The left thigh of a humanoid hangs on a drum-shaped hip drive. A plate on the outer side is driven; this part carries the inner side.

Origin: the hip axis (y rearward, z up), with depth counted inward from the face of the thigh's top block.
- Block: y = -11 to 45, z = -102 to -84, with M5 threads at y = -4, 17 and 38, z = -93.
- Bearing, already on the drum's stub: 25 × 37 × 7 mm, from 4.5 to 11.5 mm depth. A 50 mm pad on the drum stands out just past the block's face.
- Axis and threads can be a few tenths out of line, and the bearing must not be strained.
- Standing on one leg puts up to about 1.5 kN on the bearing.
- Room: 15.5 mm depth; above the axis, a radius of 48 mm about it. Below z = -60 nothing forward of y = -16, where the pelvis comes at full lift.
- Two covers fix to the inner side with M3 screws at y = -6 and 40, z = -72. Their pads bear on it at 14 mm depth.
- 50 a year.

The load is modest, but the bearing must find its own place. So the cheek slides over it, the ring is bonded into a seat 0.03 mm over size, and the M5 screws have 5.5 mm holes. Nothing forces the bearing sideways.

I mill the cheek from 7075, 14 mm thick, which meets the covers' pads and stays inside the 15.5 mm. A recess of 88 mm diameter and 4.5 mm depth clears the drum's pad and leaves a 3 mm rim. The bearing seat follows, 7.3 mm deep, with a 2.2 mm lip behind it.

The outline is a disc of 47 mm radius that runs down into a foot over the block. Its front edge steps back to y = -12.5 to let the pelvis in at full lift. The three screws clamp 8 mm of metal; their heads sit in wells 6 mm deep, so the covers lie flat over them. Two M3 threads hold those covers.

CAD program (CadQuery, mm):

```python
"""Left hip cheek. Its bearing places it, and its screws have play in their holes.

The origin is the knee axis, 370 mm below the hip axis. x points outward: the block's face lies at x = -33.5, and depth runs toward -x.
"""

import math
import cadquery as cq

PITCH = {2: 0.4, 2.5: 0.45, 3: 0.5, 4: 0.7, 5: 0.8, 6: 1, 8: 1.25}
CLEAR = {2: 2.4, 2.5: 2.9, 3: 3.4, 4: 4.5, 5: 5.5, 6: 6.6, 8: 9}  # ISO 273, medium
LEAD_IN = 0.5  # chamfer at bores, spigots and shaft ends
CLOSE_BOND = 0.03  # clearance of a bonded seat that must run true, on the diameter
BEARINGS = {"6701": (12, 18, 4), "6705": (25, 32, 4), "6805": (25, 37, 7), "6901": (12, 24, 6), "32905": (25, 42, 12)}
WEB = 2.5  # bulkhead of housing and shield, and the height of the housing's bearing boss
SHIELD_SPIGOT = 2
SHIELD_RIM = 3.5
HIP_STUB = 5.5

# Hip module, along its axis
COVER = 8
SEAT = 12.5  # from the output face to the face that it bears on
FLANGE = 10  # width of the ring gear behind that face
MOTOR_LENGTH = 27
MODULE_LENGTH = COVER + SEAT + FLANGE + WEB + MOTOR_LENGTH + 2 + SHIELD_SPIGOT + SHIELD_RIM

KNEE_Z = 400
HIP_Z = 770
THIGH = HIP_Z - KNEE_Z
HIP_FACE = 35
HIP_CHEEK_X = (-47.5, HIP_FACE - MODULE_LENGTH - 1)
CHEEK_R = 47
CHEEK_RIM = 3
CHEEK_GRIP = 8

BRACE_TOP = [(y, 277) for y in (-4, 17, 38)]
HIP_SUPPORT_X = HIP_FACE - MODULE_LENGTH - HIP_STUB
COVER_SCREWS = [(-6, 298), (40, 298)]

inner_x, outer_x = HIP_CHEEK_X
mid_x = (inner_x + outer_x) / 2

cheek = (
    cq.Workplane("YZ", origin=(inner_x, 0, 0))
    .moveTo(CHEEK_R, 266)
    .lineTo(CHEEK_R, THIGH)
    .threePointArc((0, THIGH + CHEEK_R), (-CHEEK_R, THIGH))
    .lineTo(-CHEEK_R, 349)
    .lineTo(-12.5, 316)
    .lineTo(-12.5, 266)
    .close()
    .extrude(outer_x - inner_x)
)
cheek = cheek.edges("|X").edges(cq.selectors.NearestToPointSelector((mid_x, -12.5, 316))).fillet(20)
cheek = cheek.edges("|X").edges(cq.selectors.NearestToPointSelector((mid_x, -CHEEK_R, 349))).fillet(CHEEK_R)
cheek = cheek.edges("|X").edges("<Z").fillet(8)

# room for the drum's pad and stub, then the bearing's seat with its lead-in
_, bearing_d, bearing_width = BEARINGS["6805"]
drum_r = CHEEK_R - CHEEK_RIM
seat_r = (bearing_d + CLOSE_BOND) / 2
seat_end = HIP_SUPPORT_X - bearing_width - 0.3  # a bonded ring finds its place along the axis before it sets
bore_r = (bearing_d - 4) / 2
bore = (
    cq.Workplane("XY", origin=(0, 0, THIGH))
    .polyline([
        (outer_x, 0),
        (outer_x, drum_r),
        (HIP_SUPPORT_X, drum_r),
        (HIP_SUPPORT_X, seat_r + LEAD_IN),
        (HIP_SUPPORT_X - LEAD_IN, seat_r),
        (seat_end, seat_r),
        (seat_end, bore_r),
        (inner_x, bore_r),
        (inner_x, 0),
    ])
    .close()
    .revolve(360, (0, 0, 0), (1, 0, 0))
)
cheek = cheek.cut(bore)

# Holes for screws whose heads lie sunk in the piece
back = cq.Workplane("ZY", origin=(inner_x, 0, 0))
cheek = (
    cheek.copyWorkplane(back)
    .pushPoints([(z, y) for y, z in BRACE_TOP])
    .cboreHole(CLEAR[5], 10, outer_x - CHEEK_GRIP - inner_x)
)

# Blind threads for the cover's screws
cheek = (
    cheek.copyWorkplane(back)
    .pushPoints([(z, y) for y, z in COVER_SCREWS])
    .hole(3, math.ceil(2.2 * 3 + 4 * PITCH[3]))
)

result = cheek
```
